Under a motor's power lead cover, 20 by 15 mm with R1.5 corners, a seal is needed against oil mist at up to 100 °C. Measured from the middle of the wire window, the cover reaches 10.5 mm toward the mouth and 4.5 mm the other way. The window is 6 mm across and lined by a soft bush with a 4.8 mm bore, flush with the surface. M2 screws stand 7.1 mm to each side and 3.5 mm toward the mouth, in steel sleeves of 3.2 mm diameter, which stop the cover 0.8 mm above the motor. A painted joint between two motor parts crosses the seat 8 mm from the window's middle, on the mouth side. Make it for 10,000 motors a year.

A soft flat gasket can follow the small step at the joint that crosses the seat. It is cut from nitrile sheet on a steel-rule die, cheap to make and safe in oil.

The sleeves fix the gap at 0.8 mm, so a 1 mm sheet is squeezed by 20%, however hard the screws are turned. The outline matches the cover's, so the whole rim is backed.

The holes for the sleeves are 3.4 mm, 0.1 mm clear all round. If they were tight, the rubber could ride up and be caught under a sleeve's end, and the gap would be wrong. The wire hole is 4.8 mm, the same as the bush's bore and smaller than the 6 mm window. The gasket therefore overlaps the bush's rim and keeps it from working out with the wires.

The part in build123d (millimetres):

```python
"""Cover gasket."""

from build123d import *

BUSH_BORE = 4.8
LIMITER_PLAY = 0.2
COVER_L = 15
COVER_W = 20
COVER_WINDOW = 4.5  # from the closed end
COVER_SCREW = (7.1, -3.5)
COVER_GASKET_T = 1
COVER_LIMITER = (2.2, 3.2, 3)
COVER_MOUTH = COVER_WINDOW - COVER_L
COVER_SCREWS = [(side * COVER_SCREW[0], COVER_SCREW[1]) for side in (-1, 1)]


def rounded_outline(corners):
    """A face inside corners (x, y) or (x, y, radius)."""
    with BuildSketch() as outline:
        with BuildLine():
            FilletPolyline(*[corner[:2] for corner in corners], radius=[sum(corner[2:]) for corner in corners], close=True)
        make_face()
    return outline.sketch


def discs(places, diameter, z=0):
    with BuildSketch(Plane.XY.offset(z)) as sketch:
        with Locations(*places):
            Circle(diameter / 2)
    return sketch.sketch


def disc(diameter, z=0):
    return discs([(0, 0)], diameter, z)


def cover_corners(width=COVER_W, mouth=COVER_MOUTH, end=COVER_WINDOW):
    side = width / 2
    return [(x, y, 1.5) for x, y in ((-side, mouth), (side, mouth), (side, end), (-side, end))]


with BuildPart() as gasket:
    extrude(rounded_outline(cover_corners()), COVER_GASKET_T)
    extrude(disc(BUSH_BORE), COVER_GASKET_T, mode=Mode.SUBTRACT)
    extrude(discs(COVER_SCREWS, COVER_LIMITER[1] + LIMITER_PLAY), COVER_GASKET_T, mode=Mode.SUBTRACT)

result = gasket.part
```
